Daylight must not reach the cameras under our sprayer's hood, but the aluminium crown has slots over each of them. Close them from the inside. The crown is a cylinder with an inside radius of 208 mm. Measured from its top, one slot runs from 18 to 40 degrees to the front and another equally far to the rear, both 8 mm wide and in line. Sun and rain reach the closure through the slots, and the hood shakes in the field. Nothing else is fixed to the crown within 60 mm of the slots' middle line along the hood. Twenty a year.

Sun, rain and a curved seat point to thin EPDM rubber: it lasts outdoors, is opaque and lies against the crown without being formed. I cut it as a flat strip, 1 mm thick, and glue it in. Most glues let go of EPDM, so it takes a contact adhesive made for EPDM on metal, with both faces roughened and degreased first.

One strip covers both slots, so there are two free ends to peel instead of four. It reaches 46 degrees either side of the top, about 333 mm along the curve. That is 6 degrees, or 22 mm, past each slot's end. The width is 40 mm, which leaves 16 mm of glued rubber on each side of the 8 mm slot.

The strip has square corners and no holes, so a knife or a simple die makes it.

The part in FreeCAD (millimetres):

```python
"""Slot seal, cut flat but drawn bent, as it lies in the crown. The origin is on the crown's axis, midway across the strip; x runs along the hood, y to the front and z up."""

import math
import FreeCAD as App
import Part
from FreeCAD import Vector


def sin(a): return math.sin(math.radians(a))


def cos(a): return math.cos(math.radians(a))


RIB_D = 16
HOOD_HALF, LEAN, CROWN_R = 455, 15, 220  # at the middle line of a rib
FRAME_TOP = 140
HOOD_Z = FRAME_TOP + RIB_D / 2
FLANK = (HOOD_HALF - CROWN_R * cos(LEAN)) / sin(LEAN)
CROWN_Z = HOOD_Z + FLANK * cos(LEAN) - CROWN_R * sin(LEAN)
TAB_T = 3
TAB_W = 30
SKIN_T = 1.5
TAB_N = -RIB_D / 2  # outer faces, measured outward from the ribs' middle line
SKIN_N = TAB_N - TAB_T
INNER_N = SKIN_N - SKIN_T
CROWN_TAB_Z = CROWN_Z + math.sqrt((CROWN_R + TAB_N) ** 2 - (TAB_W / 2) ** 2)  # outer face of the flat tab under a rib's crown
SKIN_R = CROWN_R + INNER_N + (CROWN_Z + CROWN_R + TAB_N - CROWN_TAB_Z) / (1 / sin(LEAN) - 1)  # inside a skin, which passes under that tab
PATCH_T, PATCH_W, PATCH_SPAN = 1, 40, 46  # the seal's thickness and width, and its reach in degrees either side of the top


def bent(r):
    """One side of the bent strip's section: an arc of radius r with a short straight at each end."""
    x = -PATCH_W / 2
    y, z = r * sin(PATCH_SPAN), r * cos(PATCH_SPAN)
    dy, dz = 0.5 * cos(PATCH_SPAN), 0.5 * sin(PATCH_SPAN)
    ends = [Vector(x, -y - dy, z - dz), Vector(x, y + dy, z - dz)]
    back, front = Vector(x, -y, z), Vector(x, y, z)
    edges = [
        Part.LineSegment(ends[0], back).toShape(),
        Part.Arc(back, Vector(x, 0, r), front).toShape(),
        Part.LineSegment(front, ends[1]).toShape(),
    ]
    return edges, ends


outer, outer_ends = bent(SKIN_R)
inner, inner_ends = bent(SKIN_R - PATCH_T)
caps = [Part.LineSegment(a, b).toShape() for a, b in zip(outer_ends, inner_ends)]
section = Part.Wire(outer + [caps[1]] + inner[::-1] + [caps[0]])

result = Part.Face(section).extrude(Vector(PATCH_W, 0, 0))
Part.show(result)
```
